This is the frame plate of a small quadcopter, 500 a year, which joins four motors to the boards, cover and battery; the router that cuts it may not cut carbon or glass. From its centre (x left, y aft, mm), motors sit at (±45, -35) and (±42.5, 35), each on four M2 screws on a 9 mm circle round a 2.9 mm shaft clip that needs room, with M2 x 5 screws entering 2 mm; boards use M2 squares of 16 and 20 mm, and one of 25.5 mm turned 45° about (0, -3); the cover takes M2 at (±11.8, -32.4) and M3 at (0, 20); an 8 mm strap passes either side of a 12 mm wide pad below. Each motor lifts 1.2 N and should survive a 100 N knock, in a plate of 12 g at most that leaves the 65 mm propellers' wash free.

With carbon and glass ruled out, I route the plate from 3 mm phenolic laminate. Aluminium would weigh about twice as much and break the 12 g limit. The thickness follows from the motor screws: 5 mm less 2 mm of thread.

Each motor hangs on two slim members that meet at it. They block little of the wash and brace each other against side knocks. At the front they are 3.3 and 3.1 mm wide, so the section modulus is 6.4 x 3²/6 = 9.6 mm³. Thrust gives 1.2 x 31/9.6 = 4 MPa. At 150 MPa the arm breaks at 46 N at best, so the 100 N knock is not met. The same outline in 3 mm bought-in carbon, at 600 MPa, holds 186 N at best, but weighs 7.95 cm³ x 1.6 g/cm³ = 12.7 g, over the limit. The cure is that carbon plate with a round-ended window of 9 x 20 mm added between the strap slots, lengthwise about (0, 2), which takes out 0.8 g and leaves 11.9 g.

Side tabs carry two holes of the turned board mount. A 4.2 mm hole clears each shaft clip, and two 3 x 11 mm slots take the strap. Inside corners are 1.1 mm or more, for a 2 mm cutter. The top edges have a 0.3 mm chamfer. Three more slots lie in the nose.

The model, in CadQuery:

```python
"""Main plate."""

import math
import cadquery as cq

M2_CLEAR = 2.2
M3_CLEAR = 3.2
PAD = (12, 26, 2)
STRAP_W = 8
PLATE_T = 3
PLATE_CHAMFER = 0.3
FRONT_MOTOR, REAR_MOTOR = (45, -35), (42.5, 35)  # 112 on the diagonal
FRONT_LEADS, REAR_LEADS = 135, 220  # the way in which each motor's wires leave it
MOTOR_PCD, MOTOR_RELIEF = 9, 4.2  # 11xx motor mount: four M2 on a 9 mm circle
STACK_PITCH, WIDE_PITCH, WHOOP_PITCH = 16, 20, 25.5  # the three standard board mounts
WHOOP_Y = -3  # the 25.5 mount is turned 45 degrees and uses the side tabs
EAR = (11.8, -32.4)
POST_Y = 20
PLATE_SLOTS = [(-12, 11.6), (-17, 9.4), (-26.5, 9.4)]  # y, length
SLOT_W = 3
STRAP_SLOT_X, STRAP_SLOT_L = (PAD[0] + SLOT_W) / 2, STRAP_W + SLOT_W  # either side of the pad, under the boards
PLATE_EDGE = [
    (5.5, -32, 3), (11.5, -35.5, 3), (16.5, -33.7, 8), (37, -33.7, 6), (41.9, -39.9, 5), (40.3, -44.6, 0.6),
    (51.7, -39.2, 3.5), (51.2, -32.2, 1.1), (54.7, -31.6, 0.5), (48.4, -26.1, 0.5), (43.6, -27.9, 4), (13, -9.4, 1.2),
    (13, -5.2, 1.1), (20.3, -5.2, 2.1), (20.3, -0.8, 2.1), (13, -0.8, 1.1), (13, 7, 2), (38.3, 28.7, 6),
    (44.2, 28.3, 3), (52, 32.8, 0.5), (48.8, 34.2, 1.1), (49.4, 40.8, 3.5), (36.8, 47.2, 0.7), (37.8, 42, 5),
    (35.5, 38.5, 4), (4.2, 27.6, 1.5), (2.6, 30.5, 2.2),
]
FRONT_BAY = [(8.4, -10.4, 2.5), (8.6, -23, 12), (14, -30.6, 5), (41.6, -30.6, 1.2)]
REAR_BAY = [(5, 24, 2.6), (5.8, 16, 6), (11.8, 11.2, 2), (39.6, 35, 1.7)]
SIDES = (1, -1)


def rounded_outline(corners):
    """A closed outline through corners (x, y, radius)."""
    outline = cq.Workplane("XY")
    for i, (x, y, radius) in enumerate(corners):
        before, after = corners[i - 1], corners[(i + 1) % len(corners)]
        corner = cq.Vector(x, y)
        back, on = ((cq.Vector(*p[:2]) - corner).normalized() for p in (before, after))
        half = back.getAngle(on) / 2
        reach = radius / math.tan(half)
        crown = corner + (back + on).normalized() * (radius * (1 / math.sin(half) - 1))
        start, end = corner + back * reach, corner + on * reach
        outline = outline.lineTo(start.x, start.y) if i else outline.moveTo(start.x, start.y)
        outline = outline.threePointArc((crown.x, crown.y), (end.x, end.y))
    return outline.close()


def mirrored(corners):
    return [(-x, y, radius) for x, y, radius in reversed(corners)]


def square(pitch):
    return [(sx * pitch / 2, sy * pitch / 2) for sx in SIDES for sy in SIDES]


def polar(centre, radius, angle):
    return (centre[0] + radius * math.cos(math.radians(angle)), centre[1] + radius * math.sin(math.radians(angle)))


def sided(side, angle):
    """A direction on the left side, or its mirror image on the right."""
    return angle if side > 0 else 180 - angle


ROTORS = [
    ("front left", FRONT_MOTOR, FRONT_LEADS, 57, 1),
    ("rear left", REAR_MOTOR, REAR_LEADS, 85, -1),
    ("rear right", (-REAR_MOTOR[0], REAR_MOTOR[1]), sided(-1, REAR_LEADS), 94, 1),
    ("front right", (-FRONT_MOTOR[0], FRONT_MOTOR[1]), sided(-1, FRONT_LEADS), 123, -1),
]
MOTOR_HOLES = [polar(centre, MOTOR_PCD / 2, leads + 45 + 90 * k) for _, centre, leads, *_ in ROTORS for k in range(4)]
EAR_HOLES = [(side * EAR[0], EAR[1]) for side in SIDES]
WHOOP_HOLES = [polar((0, WHOOP_Y), WHOOP_PITCH / math.sqrt(2), 90 * k) for k in range(4)]
PLATE_HOLES = {
    M2_CLEAR: [*MOTOR_HOLES, *EAR_HOLES, *square(STACK_PITCH), *square(WIDE_PITCH), *WHOOP_HOLES],
    M3_CLEAR: [(0, POST_Y)],
    MOTOR_RELIEF: [rotor[1] for rotor in ROTORS],
}

plate = rounded_outline(PLATE_EDGE + mirrored(PLATE_EDGE)).extrude(-PLATE_T)
for bay in (FRONT_BAY, REAR_BAY, mirrored(FRONT_BAY), mirrored(REAR_BAY)):
    plate = plate.cut(rounded_outline(bay).extrude(-PLATE_T))
plate = (
    plate.pushPoints([(side * STRAP_SLOT_X, 0) for side in SIDES])
    .slot2D(STRAP_SLOT_L, SLOT_W, 90)
    .cutBlind(-PLATE_T)
)
for y, length in PLATE_SLOTS:
    plate = plate.pushPoints([(0, y)]).slot2D(length, SLOT_W).cutBlind(-PLATE_T)
plate = plate.faces(">Z").edges().chamfer(PLATE_CHAMFER)
for diameter, places in PLATE_HOLES.items():
    plate = plate.pushPoints(places).hole(diameter)

result = plate
```
